Each eccentric in our reducer carries 26 loose rollers, 4 mm across and 6 long, and they need spacing. Two rows per unit make 1,000 cages a year.

The rollers run on a track of 43.998 mm inside a disc bore of 52 mm, with the shaft at 1,950 rpm. At one end of the row is a fixed collar on the shaft. At the other is a hardened guide ring that is pressed on last, 7.0 mm from the collar. Both are 47.6 mm across, and centred 0.8 mm off the track's axis.

The fitter fills the cage on the bench and slides it onto the shaft, and afterwards the disc is pushed over the rollers. None may drop out inward or outward meanwhile. The cage carries no load beyond pushing rollers along, always in grease.

Filling on the bench calls for a cage that is open at one end, so this is a comb: a closed back with 26 round pockets. It is made of brass, which slides well on hard steel. I turn it on the end of a tube, mill the pockets from the open side and part it off.

The ring's wall is 2.4 mm, centred on the rollers' circle, which leaves 0.8 mm to track and bore. The pockets are 4.1 mm across, wider than the wall is thick, so they break through on both sides but close to 3.3 mm there. A 4 mm roller slides in endwise and can't fall out inward or outward.

The back is 0.8 mm thick and runs against the guide ring. With the 6 mm roller that makes 6.8 of the 7.0 mm. The comb is 5.5 mm long in all, so the rollers, not its teeth, meet the collar.

The part in CadQuery (millimetres):

```python
"""Roller cage. Comb cage: its back runs against the guide ring, and its pockets close round the rollers to 3.3."""

import cadquery as cq

FILM = 0.002  # play of the rollers between track and bore; they are graded in steps of this
DISC_BORE_D = 52
ROLLERS = 26
ROLLER_D = 4
TRACK_D = DISC_BORE_D - 2 * ROLLER_D - FILM
ROLLER_PCD = (TRACK_D + DISC_BORE_D) / 2
COMB_WALL, COMB_BACK, COMB_L, COMB_POCKET_D = 2.4, 0.8, 5.5, 4.1

pockets = (
    cq.Workplane("XY", origin=(0, 0, COMB_BACK))
    .polarArray(ROLLER_PCD / 2, 0, 360, ROLLERS)
    .circle(COMB_POCKET_D / 2)
    .extrude(COMB_L)
)

cage = (
    cq.Workplane("XY")
    .circle((ROLLER_PCD + COMB_WALL) / 2)
    .circle((ROLLER_PCD - COMB_WALL) / 2)
    .extrude(COMB_L)
    .cut(pockets)
)

result = cage
```
